Inside an instrument's housing a solvent line travels in an energy chain, right above the electrics. Design the channel that guides the chain's lower run and catches a leak. 100 a year; room temperature, organic solvents.

Datum: the left fixing screw on a steel flange, x to the right, y to the rear, z up from the flange.

- M4 screws come up through the flange at x 0 and 451, y 0. The right one stands in a slot with 1.25 mm of travel either way.
- The chain is 20 wide and centred on y 0; its underside runs at z 10, from x 12 to its fixed end at x 267. The line above it reaches x 431 and can drip too. The fixed end takes two M3 screws at x 250 and 260.
- A 1.6 mm tube lies loose beside it at y 18.5.
- A hose barb with M8 thread leaves forward at x 141, z 9, through a wall whose rear face is at y -19.5.
- Room: x -15 to 460, up to z 25, and back to y 50.

Solvent resistance and a quiet running surface point to polypropylene, and with no mould to pay for I mill it from bar.

The pocket is 441 x 32 mm and 9 mm deep. That leaves 1 mm in front of the chain and 11 mm behind it, where the loose tube lies. The floor is 10 mm thick, enough for the chain's M3 threads without piercing it. A leak must not stand there, so a sump drops 5.5 mm below the floor at the drain. The front wall is 8 mm thick to hold the barb's thread; the rear wall needs only 3.

The end walls are 10 mm wide and take the M4 screws from below, 12 mm deep. Polypropylene grows about 0.15 mm per metre and kelvin, so 451 mm changes by 1.2 mm over 18 K. The slotted screw at the right takes that up, and the part is fixed at its left end only. Pocket corners have a 6.5 mm radius for a stout cutter.

CAD program (CadQuery, mm):

```python
"""Chain trough. Guides the energy chain, and keeps a leak of the solvent line from the electrics.

The part's origin is its lower front left corner; the left fixing screw, the brief's datum, stands at x 5, y 19, z 0.
"""

import math
import cadquery as cq

RIGHT = (1, 0, 0)
UP = (0, 0, 1)
DOWN = (0, 0, -1)


def about(centre, size):
    return centre - size / 2, centre + size / 2


def middle(span):
    return (span[0] + span[1]) / 2


def extent(span):
    return span[1] - span[0]


PITCH = {3: 0.5, 4: 0.7}
TAP_DRILL = {3: 2.5, 4: 3.3}
BARB_THREAD = 8
PANEL = 1.2
GUTTER_X = 255
GUTTER_Z = 146
CHAIN_TROUGH = ((-206, GUTTER_X), (2, 45), (GUTTER_Z, 165))
CHAIN_ROOM = ((-196, 245), (10, 42), (156, 165))  # inside the trough
CHAIN_Y = 21
CHAIN_WALL = 2
CHAIN_END_X = 54
SUMP = (24, 14, 2.5)
SPOUT = (-60, CHAIN_TROUGH[1][0], CHAIN_ROOM[2][0] - 1)  # the hose barb's seat; it drains the trough forward, through the housing's wall


def block(x, y, z, radius):
    """A block between limits; radius rounds its upright edges."""
    return (
        cq.Workplane("XY", origin=(x[0], y[0], z[0]))
        .box(extent(x), extent(y), extent(z), centered=False)
        .edges("|Z")
        .fillet(radius)
    )


def tapped(body, mouth, points, m, depth):
    """Tapped holes, drilled two pitches deeper than their thread."""
    return (
        body.copyWorkplane(cq.Workplane(mouth))
        .pushPoints(points)
        .hole(m, depth)
        .copyWorkplane(cq.Workplane(mouth))
        .pushPoints(points)
        .hole(TAP_DRILL[m], depth + 2 * PITCH[m])
    )


def thread(body, mouth, points, m, length, grip):
    """The tapped holes that screws go into; grip is what lies between the seat and the thread."""
    return tapped(body, mouth, points, m, math.ceil(length - grip + 1.5 * PITCH[m]))


x, y, z = CHAIN_ROOM
trough = (
    block(*CHAIN_TROUGH, radius=3)
    .cut(block(x, y, z, 6.5))
    .cut(block(about(SPOUT[0], SUMP[0]), (y[0], y[0] + SUMP[1]), (SPOUT[2] - 4.5, z[0]), 6.5))
)
trough = (
    trough.copyWorkplane(cq.Workplane("XZ", origin=SPOUT))
    .pushPoints([(0, 0)])
    .hole(BARB_THREAD, y[0] - CHAIN_TROUGH[1][0])
)

# Chain screws
trough = thread(
    trough, cq.Plane((CHAIN_END_X, CHAIN_Y, z[0]), RIGHT, UP), [(-5, 0), (5, 0)], 3, 8, CHAIN_WALL
)

# Chain trough screws
trough = thread(
    trough,
    cq.Plane((0, CHAIN_Y, GUTTER_Z), RIGHT, DOWN),
    [(middle(wall), 0) for wall in zip(CHAIN_TROUGH[0], CHAIN_ROOM[0])],
    4,
    12,
    PANEL,
)

result = trough.translate(tuple(-span[0] for span in CHAIN_TROUGH))
```
